- Needed: 10 a year, for a soft exoskeleton worn indoors.
- Purpose: keep the sewn roots of four pull belts from peeling off a forearm sleeve. It must not squeeze the arm at rest.
- Datum: elbow joint, distances toward the hand. Angles: 0° back of the forearm, 90° little-finger side.
- The sleeve is 89 × 86 mm across at 41 mm and 86 × 85 mm at 69 mm.
- Three webbing roots, 20 mm wide, lie under it at −90°, 90° and 180°. They stand about 1 mm proud, begin 48, 49 and 62 mm down and are 30 mm long. Their belts pull at the lower end, outward and toward the hand, with up to 70 N.
- The fourth root lies on top of it at 155° and is sewn to it. Its belt leaves 52 mm down, with up to 160 N, at 16° to the sleeve as the arm hangs and up to nearly square as the elbow bends.
- A closing tape, 24 mm wide and 48° long, goes under its free end.
- Free room along the arm: 39 to 72 mm.

The belt on top lifts with 160 × sin 16° = 44 N as the arm hangs, and with nearly the full 160 N when the elbow is bent. A stretchy strap would give and let the root peel, so I use a 2 mm non-stretch strap with a looped face. It is laid on without tension and presses only while a belt pulls.

It is 28 mm wide, from 41 to 69 mm down. That covers 20 mm or more of the roots at −90° and 90°, but only 7 mm of the one at 180°, which starts lower. But these three are pulled at their lower ends, 78, 79 and 92 mm down, and the strap stops 9 to 23 mm short of them: it can halt a peel, but not keep one from starting. A wider strap wouldn't reach them either, since the free room ends at 72 mm. So I have asked the sleeve's designer for a bar tack across the lower end of each of the three, 20 mm wide, through the root, the sleeve and its liner, with 28 stitches of Tex 70 bonded nylon thread. Even if all 70 N pull square to the sleeve, a stitch carries 70 / 28 = 2.5 N, and the thread breaks at over 40 N. The belt on top gets 17 mm of strap to lie on beyond the point where it lifts off, and the seam there is what lets the strap hold it down.

The strap is cut flat, about 325 mm long. It runs once round and laps its own beginning by 54°, which leaves 3° beyond each end of the closing tape. The lap starts at −75°, away from the belt on top. As worn, the strap rises 1.3 mm over each root beneath it. The free end is rounded so that it doesn't catch on a cuff.

CAD program (CadQuery, mm):

```python
"""Forearm strap, as worn. The origin is the elbow joint. z runs toward the shoulder, so distances toward the hand are negative;
x points to the back of the forearm and y to the little-finger side."""

from math import atan2, copysign, cos, degrees, hypot, radians, sin, tan
import cadquery as cq

CLOTH, STRAP, WEBBING = 3, 2, 1  # laminated loop fabric, non-stretch loop strap, nylon webbing
FOREARM_CONE = ((-18, 43, 40), (-241, 29, 38))
FOREARM_STRAP = (-41, -69)
STRAP_START, STRAP_LAP = -75, 54  # azimuth at which the strap begins; it runs once round and this much further
THUMB_PAD = (-90, -190)
PALM_BELT, FINGER_BELT = (180, -100), (90, -87)
TAB_RISE = 1.3


def girth(cone, z, lift=0):
    """The half-widths of a cone at z, lift outside its surface."""
    (z0, *top), (z1, *bottom) = cone
    return [a + (b - a) * (z - z0) / (z1 - z0) + lift for a, b in zip(top, bottom)]


def on_limb(cone, azimuth, z, lift):
    """The point of a cone that faces this azimuth."""
    rx, ry = girth(cone, z, lift)
    c, s = cos(radians(azimuth)), sin(radians(azimuth))
    return cq.Vector(rx * rx * c / hypot(rx * c, ry * s), ry * ry * s / hypot(rx * c, ry * s), z)


STEPS = 8  # sections through a fold


def folds(rungs):
    """A strip is given by rungs, from one edge to the other. It lies flat between them and is rounded over each.
    Gives the rungs, brought into true, and the fold at each inner one."""
    true = [rungs[0]]
    normals = []
    for p, q in rungs[1:]:
        a, b = true[-1]
        normal = ((p + q) * 0.5 - a).cross(b - a).normalized()
        true.append(tuple(v - normal * normal.dot(v - a) for v in (p, q)))
        normals.append(normal)
    out = []
    for before, (a, b), after, n0, n1 in zip(true, true[1:], true[2:], normals, normals[1:]):
        along = (b - a).normalized()
        onward, beyond = along.cross(n0), along.cross(n1)
        angle = degrees(atan2(n1.dot(onward), n1.dot(n0)))
        steps = [(v - u, u - w) for u, v, w in zip((a, b), after, before)]
        slants = [(back.dot(along) / back.dot(onward), ahead.dot(along) / ahead.dot(beyond)) for ahead, back in steps]
        setback = 0.42 * min(min(ahead.dot(beyond), back.dot(onward)) for ahead, back in steps)
        radius = setback / tan(radians(max(abs(angle), 0.01)) / 2)
        start = [v - onward * setback for v in (a, b)]
        center = start[0] - n0 * copysign(radius, angle)
        out.append((center, along, angle, n0, start, [(s * setback, e * setback) for s, e in slants]))
    return true, normals, out


def across(start, slants, axis, t):
    """Both edges of the strip, before turning, the share t of the way through a fold."""
    return [p + axis * (t * t * ahead - (1 - t) ** 2 * back) for p, (back, ahead) in zip(start, slants)]


def spin(v, axis, angle):
    """A vector, turned about a unit axis through the origin."""
    c, s = cos(radians(angle)), sin(radians(angle))
    return v * c + axis.cross(v) * s + axis * (axis.dot(v) * (1 - c))


def sections(rungs):
    """Edge, edge and normal of the strip, place by place."""
    true, normals, bends = folds(rungs)
    out = [(*true[0], normals[0])]
    for center, axis, angle, normal, start, slants in bends:
        for k in range(STEPS + 1):
            t = k / STEPS
            a, b = [center + spin(p - center, axis, angle * t) for p in across(start, slants, axis, t)]
            out.append((a, b, spin(normal, axis, angle * t)))
    return out + [(*true[-1], normals[-1])]


def round_limb(cone, lift, thickness, rows):
    """The rungs of a strap that runs round a sleeve. Rows: azimuth, top, bottom, and how far it stands off."""
    return [tuple(on_limb(cone, azimuth, z, lift + thickness / 2 + off) for z in ends) for azimuth, *ends, off in rows]


def cinched(cone, ends, start, tabs=()):
    """A strap that is drawn once round a sleeve, over the tabs at these azimuths, and laps its own beginning with a rounded tail."""
    rise = lambda azimuth: TAB_RISE * any(abs((azimuth - tab + 180) % 360 - 180) <= 15 for tab in tabs)
    middle, half, over = sum(ends) / 2, (ends[0] - ends[1]) / 2, STRAP + WEBBING
    turn = [(a, *ends, rise(a)) for a in range(start, start + 345, 15)] + [(start + 345, *ends, over / 2)]
    tail = [(start + 360 + STRAP_LAP * t, middle + half * h, middle - half * h, over + rise(start + STRAP_LAP * t)) for t, h in ((0, 1), (0.25, 1), (0.5, 1), (0.7, 1), (0.84, 0.93), (0.94, 0.75), (1, 0.4))]
    return round_limb(cone, CLOTH, STRAP, turn + tail)


def loft_sides(run):
    """The faces of a loft through these rims, without its two end caps."""
    caps = [run[0].Center(), run[-1].Center()]
    return [face for face in cq.Solid.makeLoft(run).Faces() if min((face.Center() - cap).Length for cap in caps) > 0.01]


rungs = cinched(FOREARM_CONE, FOREARM_STRAP, STRAP_START, (THUMB_PAD[0], PALM_BELT[0], FINGER_BELT[0]))

half = STRAP / 2
rims = [cq.Wire.makePolygon([a - n * half, b - n * half, b + n * half, a + n * half], close=True) for a, b, n in sections(rungs)]
runs = [run for k in range(0, len(rims) - 2, STEPS + 1) for run in (rims[k:k + 2], rims[k + 1:k + STEPS + 2])] + [rims[-2:]]
faces = [cq.Face.makeFromWires(rims[0]), *(face for run in runs for face in loft_sides(run)), cq.Face.makeFromWires(rims[-1])]
cloth = cq.Solid.makeSolid(cq.Shell.makeShell(faces)).fix()

result = cq.Workplane(obj=cloth)
```
